- The thumb piece on a transmitter's on/off switch. A child must not be able to pull it out.
- Datum: switch lever's axis in the off position, on the front face; z outward. On is 3 mm toward +x.
- Lever: 3 mm square, top at z −4.35. The switch body's top is at z −7.5. A detent needs about 2 N.
- Front shell: a well from x −5.9 to 8.9, 7 mm wide, with its floor at z −1.6. The panel round it is sunk to z −0.3, so the well is 1.3 mm deep. Its floor is 1 mm thick, with an opening from x −5.9 to 5.9, also 7 mm wide, with 1 mm corners.
- The opening should look closed in both positions.
- It is already on the switch when board and front shell come together from behind.
- No glue.
- One per set, 200,000 sets a year.

Entry from behind allows a brim larger than the opening, and that is what keeps the slider in. The brim laps 0.8 mm behind each side wall. It also runs 3.4 mm past the knob on the left, so it covers the gap when the switch is on.

The knob is 11.2 x 6.6 mm and passes through the opening. Its right end is relieved underneath to slide over the well's floor. The shoulder below has its corners cut 1 mm at 45°, because square ones would meet the opening's round corners at the end of travel.

A stem reaches down to 0.15 mm above the switch body. Its socket is 3.2 mm square, with eight crush ribs that grip the 3 mm lever without glue.

The slider is ABS. Pockets thin the knob, and the parting line follows the brim and steps up under the right end, so no slides are needed.

The model, in build123d:

```python
"""Power slider. Its origin is on the face. It goes in from behind, and its brim keeps it there; the knob's right end slides over the well's floor."""

import math
from build123d import *

LOW = (Align.CENTER, Align.CENTER, Align.MIN)
DRAFT = 1
PIN_DRAFT = 0.5
CRUSH = 0.045                               # a crush rib stands this far into its shaft
PIVOT = -6
SLIDER_L = 11.2
SLIDER_W = 6.6
SLIDER_TRAVEL = 3
SLIDER_WELL = 1.6
SLIDER_STEM = 5.4
WELL_T, BRIM_LAP, BRIM_T = 1, 0.8, 1        # the slider's brim laps behind the walls of its well
BRIM_Z = -SLIDER_WELL - WELL_T - 0.15
SHOULDER_CUT = 1                            # the corners under the knob clear the round corners of the well's window
PLAY = 0.2
UNIT_FOOT = -6.5
PCB_TOP = PIVOT + UNIT_FOOT
SWITCH_H = 5
SWITCH_LEVER = 3
SOCKET_PLAY, RIB_R = 0.1, 0.3               # sockets on the levers, with crush ribs


def both_sides(half):
    """A closed outline from its right half, which starts and ends on x = 0."""
    return [*half, *((-x, *rest) for x, *rest in half[-2:0:-1])]


def lean(height, angle=DRAFT):
    return abs(height) * math.tan(math.radians(angle))


def outline(points, radius=0):
    """A face inside these corners, rounded if a radius is given."""
    with BuildSketch() as sketch:
        with BuildLine():
            FilletPolyline(*points, radius=radius, close=True) if radius else Polyline(*points, close=True)
        make_face()
    face = sketch.sketch.face()
    return face if face.normal_at().Z > 0 else -face


def turned(points):
    """A solid of revolution about z from (radius, z) corners."""
    with BuildPart() as part:
        revolve(Plane.XZ * outline(points), Axis.Z)
    return part.part


def block(at, length, width, start, end, draft=DRAFT, radius=0):
    """A drafted block, length by width at start; it narrows toward end if the draft is positive."""
    less = lean(end - start, draft)
    with BuildPart() as part:
        for z, off in ((start, 0), (end, less)):
            with BuildSketch(Plane((*at, z))):
                RectangleRounded(length - 2 * off, width - 2 * off, radius - off) if radius else Rectangle(length - 2 * off, width - 2 * off)
        loft(ruled=True)
    return part.part


def crush_rib(radius, length):
    """A round rib along z, pointed at z = 0, where the shaft enters."""
    return turned([(0, 0), (radius / 5, 0), (radius, 3 * radius), (radius, length), (0, length)])


def slider_relief():
    """The room under the knob's right end; it cuts the shoulder's corners at 45 degrees."""
    sole, end, flat = -SLIDER_WELL + 0.15, SLIDER_STEM / 2, SLIDER_W / 2 - SHOULDER_CUT
    half = [(end, flat), (end - SLIDER_W, flat + SLIDER_W), (2 * SLIDER_L, flat + SLIDER_W)]
    with BuildPart() as relief:
        for z in (sole, BRIM_Z - BRIM_T - 1):
            with BuildSketch(Plane((-lean(sole - z), 0, z))):
                add(outline([*half, *((x, -y) for x, y in half[::-1])]))
        loft(ruled=True)
    return relief.part


sole, foot, half = -SLIDER_WELL + 0.15, PCB_TOP + SWITCH_H + 0.15, SLIDER_L / 2
socket = SWITCH_LEVER + 2 * SOCKET_PLAY
with BuildPart() as slider:
    with BuildSketch(Plane.XZ):
        add(outline(both_sides([(0, 2.8), (0.5, 2.8), (2.2, 1.1), (half - 0.5, 1), (half, 0.5), (half, BRIM_Z), (0, BRIM_Z)])))
    extrude(amount=SLIDER_W / 2, both=True)
    add(block((0, 0), SLIDER_L, SLIDER_W, BRIM_Z, 3, DRAFT, 0.9), mode=Mode.INTERSECT)
    brim = half + SLIDER_TRAVEL + 2 * PLAY + SLIDER_STEM / 2        # long enough to shut the window when it is on
    add(block(((SLIDER_STEM - brim) / 2, 0), brim, SLIDER_W + 2 * (PLAY + BRIM_LAP), BRIM_Z, BRIM_Z - BRIM_T, DRAFT, 0.5))
    add(slider_relief(), mode=Mode.SUBTRACT)
    add(block((0, 0), SLIDER_STEM - 0.2, SLIDER_STEM, BRIM_Z, foot, PIN_DRAFT, 0.9))
    with Locations((0, 0, foot)):                                   # the socket for the switch's 3 mm square lever
        Box(socket, socket, 3, align=LOW, mode=Mode.SUBTRACT)
    add(block((0, 0), socket + 0.4, socket + 0.4, foot, foot + 0.4, 40), mode=Mode.SUBTRACT)
    with Locations((0, 0, foot + 0.3)), PolarLocations(SWITCH_LEVER / 2 + RIB_R - CRUSH, 4), GridLocations(0, 1.6, 1, 2):
        add(crush_rib(RIB_R, 3))
    add(block((0, 0), 2.2, 2.6, foot + 2.9, 0.4), mode=Mode.SUBTRACT)
    for x, start in ((1.6 - half, BRIM_Z - BRIM_T), (half - 1.6, sole)):
        add(block((x, 0), 1.2, SLIDER_W - 2.4, start, -0.3), mode=Mode.SUBTRACT)

result = slider.part
```
